- Bears the meeting ends of two door shafts, one door above the other, and stops both doors. 2,000 a year.
- Datum: centre of an upright column, 36 x 10 in section with its edges rounded to 4.5; u along its width, v across, in mm. Two 4.5 holes pass through the column at u ±5.5.
- Door axis: u −39, v 6. A 6 mm journal enters from above and another from below, each to 2 from mid-height, with the shaft's shoulder 7.35 from it. Flanged bushes, 8 outside and 3 long, flange 1.
- Stop: a 5 x 24 steel pin, upright at u −40.3, v 30, runs in slots of both doors' plates.
- These plates sweep a 33.6 radius round the axis, from 8.5 above and below mid-height.
- The doors' leaves start 0.6 above and below mid-height, and their inner faces pass 7 from the axis.
- A guest may pull an open door with 50 N, 126 from its axis.

The pull makes 6.3 N m, which puts 6.3 / 0.024 = 263 N on the pin. Pin, bushes and foot must therefore keep their places in one solid piece.

All of its features but the foot's threads run straight through, so it is laser cut from 12 mm 5052 plate. Bush seats and pin hole are then drilled and reamed in a jig, as they take press fits and a 5 mm hole is too small to laser cut cleanly in 12 mm plate. With 1 mm flanges the block reaches 7 mm from mid-height, which leaves 1.5 to the sweeping plates, and 1.15 to the upper one once its door has sunk 0.35 onto the bush. The 12 mm also lets a 3 mm bush sit in each side with the shafts' ends apart.

The foot is 29 mm long and lies on the column's flat over 26.5 mm, with two M4 threads, 8 deep, for screws through the column. At most 50 × (0.126 + 0.039) = 8.3 N m reaches the foot, so the more loaded screw pulls with under 400 N, little for M4. From the foot the outline reaches round to the axis and the pin, with 6 mm from the bush's centre to the edge, which leaves 1 to the leaves' inner faces.

The part in CadQuery (millimetres):

```python
"""Pivot block."""

import math
import cadquery as cq


def pair(x, y):
    return [(x, y), (-x, y)]


def polar(r, angle, about=(0, 0)):
    return (about[0] + r * math.cos(math.radians(angle)), about[1] + r * math.sin(math.radians(angle)))


PROFILE = (36, 10)
CROSS_HOLE_X = 5.5
COLUMN_ANGLE, AXIS_FROM_COLUMN, PIVOT_T = 62, (-39, 6), 12
STOP_PIN = (5, 24)
STOP_R = 24
STOP_ANGLE = 155

DOOR_BUSH_D = 8
PIVOT_DEPTH, STOP_PIN_AT = 8, polar(STOP_R, STOP_ANGLE - COLUMN_ANGLE, AXIS_FROM_COLUMN)

(x, y), (u, v), face = AXIS_FROM_COLUMN, STOP_PIN_AT, PROFILE[1] / 2

# corners (x, y, radius)
corners = [
    (13, face, 0),
    (13, 18, 2),
    (u + 6, v + 6, 5),
    (u - 6, v + 6, 6),
    (x - 6, y - 6, 6),
    (x + 6, y - 6, 6),
    (x + 6, y + 4.5, 1.5),
    (-24, y + 4.5, 3),
    (-16, face, 0),
]

block = (
    cq.Workplane("XY")
    .workplane(offset=-PIVOT_T / 2)
    .polyline([(cx, cy) for cx, cy, r in corners])
    .close()
    .extrude(PIVOT_T)
)
for cx, cy, r in corners:
    if r:
        block = block.edges("|Z").edges(cq.selectors.NearestToPointSelector((cx, cy, 0))).fillet(r)

block = (
    block.faces(">Z")
    .workplane(origin=(0, 0, 0))
    .pushPoints([AXIS_FROM_COLUMN])
    .hole(DOOR_BUSH_D)
    .pushPoints([STOP_PIN_AT])
    .hole(STOP_PIN[0] - 0.02)
)

cross_holes = (
    cq.Workplane("XZ", origin=(0, face, 0))
    .pushPoints(pair(CROSS_HOLE_X, 0))
    .circle(4 / 2)
    .extrude(-PIVOT_DEPTH)
)

result = block.cut(cross_holes)
```
